This cover encloses the timing gears at a diesel engine's front. Sizes: y and z from the crank's axis; depth forward from the back plate, on which a 1 mm gasket lies.

- Gears, by centre and tip radius: crank (0, 0) 47.5; idler (−34, 123) 85; cam (120, 200) 92.5; injection pump (−160, 241) 92.5; oil pump (132, 66) 47.5.
- Fixed and turning parts reach 37 mm deep.
- A seal, 80 × 100 × 7 mm, runs on the pulley hub at the crank. The hub goes onto the crank's keyed 60 mm nose after the cover is bolted on.
- M8 bolts at (−70, −75), (60, −75), (217, −10), (225, 110), (140, 312), (40, 312), (−190, 385), (−268, 315), (−268, 180), (−129, −10).
- A belt tensioner's arm lies flat on the front over the bolts at z 312.
- An M14 × 1.5 oil line feeds a 1.2 mm jet onto the pump gear's teeth, at (−235, 290).
- Hot oil inside; 40 a year.

At 40 a year I cast the cover in A356 round milled foam, which needs no permanent pattern. The rim, the seal's bore, the columns' front ends and the face of the oil line's boss are machined.

The outline wraps the five gears. Wall and front are 7 mm thick. The front's inner face lies 38 mm from the back plate, 1 mm beyond the deepest part, so the cover is 44 mm deep on its gasket.

Ten columns of 22 mm run the full depth round the bolts. They carry the clamping force straight to the back plate, so neither the bolts nor the tensioner's arm bend the front.

The front's 7 mm is also the seal's width, so the seal sits flush in its 100 mm bore. The bolts' 9 mm holes alone would let that bore shift 0.5 mm, and a lip on an 80 mm hub bears only about 0.3 mm. So before the bolts are tightened, I have the cover centred by a turned sleeve that fits the crank's 60 mm nose and the 100 mm bore, with a slot for the key. With at most 0.1 mm of play on each of the two diameters, the bore ends within 0.05 + 0.05 = 0.1 mm of the crank's axis. The sleeve comes out before the seal is pressed in, and is needed again whenever the cover has been off. The jet is drilled through the front wall, and a boss stands 14 mm proud to hold the oil line's thread. Outside edges are rounded to 8 mm and inside ones to 3 mm.

The model, in CadQuery:

```python
"""Timing cover. The back plate's face lies at x = -11 and forward is -x; y and z start from the crank's axis."""

import cadquery as cq

FINE_PITCH, PORT_DEPTH = 1.5, 14

SKIRT = -75
GASKET_T = 1
TIMING_PLATE_T = 10
TIMING_FRONT = -56
PLATE_FACE = -GASKET_T - TIMING_PLATE_T
TIMING_OUTLINE = [(-110, SKIRT, 20), (212, SKIRT, 30), (232, 200, 100), (215, 312, 70), (-70, 312, 20), (-125, 385, 40), (-268, 385, 50), (-268, 135, 70), (-150, 60, 40)]
TIMING_BOSSES = [(-70, SKIRT), (60, SKIRT), (217, -10), (225, 110), (140, 312), (40, 312), (-190, 385), (-268, 315), (-268, 180), (-129, -10)]
GEAR_JET = (-235, 290)
GEAR_JET_D = 1.2  # 1.1 l/min on the timing gears
SPRAY_JET_D = 14
SPRAY_JET_START, SPRAY_JET_END = TIMING_FRONT - 14, TIMING_FRONT + 3
CLEARANCE = {4: 4.5, 5: 5.5, 6: 6.6, 8: 9, 10: 11, 12: 13.5, 16: 17.5, 20: 22}
WALL = 7

FRONT_SEAL_D = 100  # a sleeve on the crank's nose centres this bore before the bolts are tightened
COVER_JOINT = PLATE_FACE - GASKET_T
DEPTH = COVER_JOINT - TIMING_FRONT


def boss(span, d, *centres):
    """Cylinders along the X axis."""
    return (
        cq.Workplane("YZ", origin=(span[0], 0, 0))
        .pushPoints(centres)
        .circle(d / 2)
        .extrude(span[1] - span[0])
    )


def timing_cover_casting():
    cover = (
        cq.Workplane("YZ", origin=(TIMING_FRONT, 0, 0))
        .polyline([(y, z) for y, z, r in TIMING_OUTLINE])
        .close()
        .extrude(DEPTH)
    )
    for y, z, r in TIMING_OUTLINE:
        corner = cq.selectors.NearestToPointSelector((TIMING_FRONT + DEPTH / 2, y, z))
        cover = cover.edges(corner).fillet(r)

    cover = cover.faces(">X").shell(-WALL)
    cover = cover.faces("<X[1]").edges().fillet(3)
    cover = cover.faces("<X").edges().fillet(8)

    return (
        cover
        .union(boss((TIMING_FRONT, COVER_JOINT), 22, *TIMING_BOSSES))
        .union(boss((SPRAY_JET_START, SPRAY_JET_START + 16), 26, GEAR_JET))
        .cut(boss((TIMING_FRONT, COVER_JOINT), FRONT_SEAL_D, (0, 0)))
    )


result = (
    timing_cover_casting()
    .cut(boss((SPRAY_JET_START, SPRAY_JET_END), SPRAY_JET_D - FINE_PITCH, GEAR_JET))
    .cut(boss((SPRAY_JET_START, SPRAY_JET_START + PORT_DEPTH), SPRAY_JET_D, GEAR_JET))
    .cut(boss((TIMING_FRONT, TIMING_FRONT + WALL), GEAR_JET_D, GEAR_JET))
    .cut(boss((TIMING_FRONT, PLATE_FACE), CLEARANCE[8], *TIMING_BOSSES))
)
```
